- Closes the inside of a robot's thigh above the knee, so that nobody sees or reaches into it from the front or from below.
- Datum: knee axis along x; front is -y, z up the thigh.
- Fixed to two plates with inner faces at x = ±77 mm. Each has 3.4 mm holes at (y, z) = (-22, 160) and (14, 170), with 4 mm of metal under the screw heads.
- Front cover: opening 150 mm wide, arch crown at z = 148, inner face at y = -72.5. Rear cover: crown at z = 188, inner face at y = 69.5.
- A brace crosses the thigh above z = 190.
- The shin's end has a radius of 88 mm about the axis. It folds up behind by 140°, and its rear face is then 67 mm from its own centre line at 90 mm from the knee, and 54 mm at 170 mm.
- 50 a year; no load but a stray hand.

The folded shin decides the shape. I draw it at 140° and lay a roof over it: a steep front, a rounded nose down to z = 93, then a slope that rises to z = 175 at the back. The closest approach to the shin is about 6 mm.

The front edge ends at z = 152, 4 mm above the arch's crown and just behind the cover, so it can't be seen. At the back a slit of about 10 mm stays under the higher arch.

The guard is an open tray, with a floor and side walls of about 2.5 mm. At 149 mm wide it has 0.5 mm a side in the covers' opening. The plates are 2.5 mm further out, so four 8 mm bosses pass through the side walls to reach them. Each has a 2.3 mm hole in which a 2.9 mm screw forms its own thread.

Sintered PA12, painted, makes it in one piece without tools.

CAD program (FreeCAD, mm):

```python
"""Knee guard."""

import math
import FreeCAD as App
import Part
from FreeCAD import Vector

WALL = 2.5
PILOT_HOLE = {2.2: 1.7, 2.9: 2.3}  # for screws that form their thread in plastic
S32_HUB = 30
FORK_GAP = 75
PLATE_X = 47  # inner face of the shin's and the pelvis's plates
CHEEK_X = PLATE_X + S32_HUB  # inner face of the fork's and the thigh's plates
KNEE_ROOF = [(-71, 152), (-54, 88), (-24, 99), (68, 175)]
GUARD_SCREWS = [(-22, 160), (14, 170)]


def outline(corners, x):
    """A face at x through corners (y, z) or (y, z, radius); the last corner is sharp."""
    points = [Vector(x, c[0], c[1]) for c in corners]
    edges = []
    start = points[-1]
    for i, corner in enumerate(corners):
        p = points[i]
        if len(corner) > 2:
            r = corner[2]
            back = (points[i - 1] - p).normalize()
            ahead = (points[i + 1] - p).normalize()
            half = back.getAngle(ahead) / 2
            first = p + back * (r / math.tan(half))
            last = p + ahead * (r / math.tan(half))
            middle = p + (back + ahead).normalize() * (r / math.sin(half) - r)
            edges.append(Part.LineSegment(start, first).toShape())
            edges.append(Part.Arc(first, middle, last).toShape())
            start = last
        else:
            edges.append(Part.LineSegment(start, p).toShape())
            start = p
    return Part.Face(Part.Wire(edges))


def plate(corners, a, b):
    """Extrudes an outline from a to b along x."""
    return outline(corners, a).extrude(Vector(b - a, 0, 0))


def rods(d, a, b):
    """Rods along x, from a to b on both sides, at the guard's screws."""
    return [
        Part.makeCylinder(d / 2, b - a, Vector(s * a, y, z), Vector(s, 0, 0))
        for s in (1, -1)
        for y, z in GUARD_SCREWS
    ]


def make_knee_guard():
    """The black roof over the knee; it lies clear of the folded shin."""
    hw = FORK_GAP - 0.5
    roof = [KNEE_ROOF[0], (*KNEE_ROOF[1], 16), (*KNEE_ROOF[2], 30), KNEE_ROOF[3]]
    part = plate([*roof, (KNEE_ROOF[3][0], 180), (-34, 180)], -hw, hw)
    part = part.cut(plate([(-69.2, 155), (-52.2, 91.3, 13.5), (-25.3, 101.2, 27.5), (69, 179), (69, 190), (-69.2, 190)], WALL - hw, hw - WALL))
    part = part.multiFuse(rods(8, hw - 10, CHEEK_X)).removeSplitter()
    return part.cut(rods(PILOT_HOLE[2.9], hw - 10, CHEEK_X))


result = make_knee_guard()
Part.show(result)
```
